This lever carries one driven wheel of a 40 kg outdoor rover. x runs from the vehicle's centre plane, y from the pivot axis towards the axle, z square to both.

- Pivot: two flanged bushes, 12 mm outside, flanges 1 mm thick, between walls at x = 100 and 153.5.
- Axle: along x at y = 130, z = 0; 14.8 mm thick, flats at z = ±6 from x = 160 to 188. The hub turns beyond x = 190.
- Axle cap: 32 × 38 mm, underside at z = 0.5, M5 screws at x = 172 ± 10, y = 130 ± 12.
- Damper eye: 13 mm across, sleeve 10.3 mm long, M6 bolt, at x = 136.8, y = 145.5, z = 5.

At full bump the wheel lifts with 700 N at x = 245. The damper returns 1.5 kN, 570 N of it square to the lever. Make 400 a year.

The wheel load acts far outboard of the axle seat and the damper far inboard, so they twist the foot: 700 × 73 + 570 × 35 = 71 N m. Beside the axle's groove the foot is 32 × 11.5 mm, which gives about 64 MPa of nominal shear, more at the step's root. The neck, 12 × 24 mm, sees about 75 MPa of shear. The weakest spot is the groove's floor, 32 × 6 mm, which the damper's force has to cross. Its 1390 N along the lever pull 14 mm above the middle of the floor, so 570 × 15.5 + 1390 × 14 = 28 N m bend the floor to 147 MPa. Sideways bending, 1390 × 35 = 49 N m, and the pull itself bring that to about 200 MPa if the cap takes no share, and part of the twist comes on top. The same 49 N m bend the neck sideways to 85 MPa where it meets the foot; with its shear that equals about 155 MPa of tension. 7075-T6 yields at about 500 MPa. I mill it from 7075-T6; 400 a year do not pay for a forging die.

The neck keeps its full 24 mm height up to y = 108.5, and the step down has a 2 mm root radius. The seat lies at z = -0.5, 1 mm below the cap, so the screws squeeze the axle's flats and not the arm.

The hub is 51 mm wide, nearly the whole gap, to spread the bushes. The damper's fork is 10.4 mm wide, with its floor 1.5 mm below the eye.

The model, in build123d:

```python
"""Arm. Rear left and front right."""

from build123d import *

CLEAR = {3: 3.4, 4: 4.5, 5: 5.5, 6: 6.6}
LEAD_IN = 0.5
ARM_L = 130
AXLE_FLATS = 12
ARM_H, ARM_END_R, ARM_CORNER_R = 24, 8, 5.5
HUB_X0, HUB_X1 = 101.25, 152.25
FOOT_X0, FOOT_X1, FOOT_Y0, FOOT_Y1 = 156, 188, 100, 152
STEP_Y, STEP_R = 108.5, 2  # the neck runs into the foot at full height, ahead of the step down to the clamp's seat
LUG_X, LUG_Y, LUG_SLOT, LUG_FLOOR = 126, 139, (131.6, 142), -3
SEAT_Z, SEAT_MARGIN, AXLE_GROOVE_W = -0.5, 1.5, 15
ARM_OUTLINE = [
    (HUB_X0, -ARM_H / 2), (HUB_X1, -ARM_H / 2), (HUB_X1, 40, 20), (FOOT_X1, 104, 10), (FOOT_X1, FOOT_Y1, 3),
    (LUG_X, FOOT_Y1, 1), (LUG_X, LUG_Y, 1), (FOOT_X0, LUG_Y, ARM_CORNER_R), (FOOT_X0, FOOT_Y0, 3),
    (171.5, FOOT_Y0, ARM_CORNER_R), (123, ARM_H / 2, 12), (HUB_X0, ARM_H / 2, 1)]
CLAMP_X = (FOOT_X0 + FOOT_X1) / 2
CLAMP_HOLES = [(x, y) for x in (-10, 10) for y in (-12, 12)]
BUSH_D = 12
FORK_LEAD_IN = 1
LOWER_EYE = (145.5, 5)


def outline(points, radius=0, mode=Mode.ADD):
    """A polygon in the open sketch; a point's third number is the radius of that corner."""
    with BuildSketch(mode=Mode.PRIVATE) as shape:
        Polygon(*[p[:2] for p in points], align=None)
        for x, y, *own in points:
            if corner := (own[0] if own else radius):
                fillet(shape.vertices().sort_by_distance((x, y, 0))[0], corner)
    add(shape.sketch, mode=mode)


def holes(places, diameter, mode=Mode.SUBTRACT):
    with Locations(*places):
        Circle(diameter / 2, mode=mode)


def pierce(plane, places, diameter, depth):
    """Holes from this plane along its normal."""
    with BuildSketch(plane) as shape:
        holes(places, diameter, Mode.ADD)
    extrude(shape.sketch, depth, mode=Mode.SUBTRACT)


top = (Align.MIN, Align.CENTER, Align.MIN)
with BuildPart() as arm:
    with BuildSketch():
        outline(ARM_OUTLINE)
    extrude(amount=ARM_H / 2, both=True)
    fillet(arm.edges().filter_by(Axis.X).group_by(Axis.Y)[0], ARM_END_R)
    with Locations((FOOT_X0 - SEAT_MARGIN, STEP_Y, SEAT_Z)):  # seat of the clamp
        Box(50, 50, ARM_H, align=Align.MIN, mode=Mode.SUBTRACT)
    fillet(arm.edges().sort_by_distance((CLAMP_X, STEP_Y, SEAT_Z))[0], STEP_R)
    with Locations((FOOT_X0 - 10, ARM_L, -AXLE_FLATS / 2)):
        Box(50, AXLE_GROOVE_W, ARM_H, align=top, mode=Mode.SUBTRACT)
    with Locations((LUG_SLOT[0], LOWER_EYE[0], LUG_FLOOR)):  # fork for the damper's eye
        Box(LUG_SLOT[1] - LUG_SLOT[0], 20, ARM_H, align=top, mode=Mode.SUBTRACT)
    chamfer([arm.edges().sort_by_distance((x, LOWER_EYE[0], ARM_H / 2))[0] for x in LUG_SLOT], FORK_LEAD_IN)
    pierce(Plane.XY, [(CLAMP_X + x, ARM_L + y) for x, y in CLAMP_HOLES], 5, -ARM_H)
    pierce(Plane.YZ.offset(HUB_X0), [(0, 0)], BUSH_D, HUB_X1 - HUB_X0)  # 12 H7
    chamfer([e for e in arm.edges().filter_by(GeomType.CIRCLE) if abs(e.radius - BUSH_D / 2) < 0.01], LEAD_IN)
    pierce(Plane.YZ.offset(LUG_X), [LOWER_EYE], CLEAR[6], LUG_SLOT[0] - LUG_X)
    pierce(Plane.YZ.offset(LUG_SLOT[1]), [LOWER_EYE], 6, FOOT_X0 - LUG_SLOT[1])

result = arm.part
```
